On a short circuit, a magnet round each pole's conductor pulls in a hinged plate, which strikes the breaker's trip bar.

Distances are from the hinge axis and the pole's middle.

- Magnet: two upright poles, 21 mm over their outsides, from 6.5 to 24.5 mm below the axis. The plate starts 11° open.
- Hinge: open notches 2.5 mm wide in two legs, which stand 10.8 to 12.3 mm either side of the middle. Above the axis the notches widen on the magnet's side, to 3.1 mm at the legs' tops, 2.6 mm up. Ribs of the breaker's cover, 3.5 mm above the axis, keep the plate in them.
- An adjustable M3 screw, 11 mm above the axis and 6.5 mm left, strikes the bar.
- A spring 4.2 mm across holds the plate open with 2.5 N, 14 mm below the axis, and must not wander.
- Above the axis, a hot bimetal strip leans through the plate's plane, from 2 mm left to 7 mm right, and further from 4 mm up.
- It should trip between 1,400 and 2,000 A (estimate, to be tested).
- 60,000 a year.

The magnet can only pull a plate that carries its flux, so this is mild steel, 2 mm thick. It is 21 mm wide and reaches 24.5 mm below the hinge, and so covers both poles fully.

Two ears at the top rest in the legs' notches, with 0.25 mm of play on each face. The plate rocks on them, and no pin or bore is needed.

A tail on the left rises 15 mm above the axis and carries the screw. When the plate closes by 11°, the screw moves 11 × sin 11° = 2.1 mm toward the trip bar. The 2 mm of steel give an M3 thread four turns. Right of the tail the plate is cut down to 1 mm below the axis, so that the hot bimetal can lean through.

The spring sits in a round pit, 5.4 mm wide and 1.2 mm deep, pressed into the face. Outline and pit come from one die; only the thread is cut afterwards. Zinc plating protects the steel.

CAD program (CadQuery, mm):

```python
"""Armature. Hangs by its ears before the magnet; its tail carries the screw that strikes the trip bar, and a pit seats the bias spring."""

import cadquery as cq

STEEL = 1.5
MAGNET_HALF = 10.5
ARMATURE_AT = (-44, 42)
ARMATURE_T = 2
ARMATURE_L = 24.5
ARMATURE_EAR_ZS = (-1, 3)
ARMATURE_TAIL = (-2.9, 15)
ARMATURE_PILOT_D = 2
ARMATURE_PILOT_Z = -5.5
ARMATURE_GAP = (7.3, -1)  # the corner of the gap into which the hot bimetal leans
SUPPORT_LEG_X = 10.8
CAL_X = 6.5
CAL_Z = 53
CAL_D = 3
BIAS_Z = 28
BIAS_PIT = (5.4, 1.2)

ARMATURE_SIDE = [(MAGNET_HALF, -ARMATURE_L, 1), (MAGNET_HALF, ARMATURE_EAR_ZS[0]), *[(SUPPORT_LEG_X + STEEL, z, 0.5) for z in ARMATURE_EAR_ZS]]
ARMATURE_OUTLINE = [*ARMATURE_SIDE, (ARMATURE_GAP[0], ARMATURE_EAR_ZS[1], 1), (*ARMATURE_GAP, 1), (ARMATURE_TAIL[0], ARMATURE_GAP[1], 1),
                    (*ARMATURE_TAIL, 2), (0.3 - MAGNET_HALF, ARMATURE_TAIL[1], 2),
                    (0.3 - MAGNET_HALF, ARMATURE_EAR_ZS[1]), *[(-x, *rest) for x, *rest in ARMATURE_SIDE[::-1]]]
ARMATURE_TAP = (-CAL_X, CAL_Z - ARMATURE_AT[1])

plate = cq.Workplane("XZ").polyline([p[:2] for p in ARMATURE_OUTLINE]).close().extrude(ARMATURE_T / 2, both=True)
for x, z, radius in (p for p in ARMATURE_OUTLINE if len(p) == 3):
    plate = plate.edges("|Y").edges(cq.selectors.NearestToPointSelector((x, 0, z))).fillet(radius)

tap = cq.Workplane("XZ").center(*ARMATURE_TAP).circle(CAL_D / 2).extrude(ARMATURE_T, both=True)
pilot = cq.Workplane("XZ").center(0, ARMATURE_PILOT_Z).circle(ARMATURE_PILOT_D / 2).extrude(ARMATURE_T, both=True)
plate = plate.cut(tap).cut(pilot)

# the pit is pushed part way through, towards +y
pit = (
    cq.Workplane("XZ", origin=(0, -ARMATURE_T / 2, BIAS_Z - ARMATURE_AT[1]))
    .circle(BIAS_PIT[0] / 2)
    .extrude(-BIAS_PIT[1])
)
plate = plate.union(pit.translate((0, ARMATURE_T, 0))).cut(pit)

result = plate
```
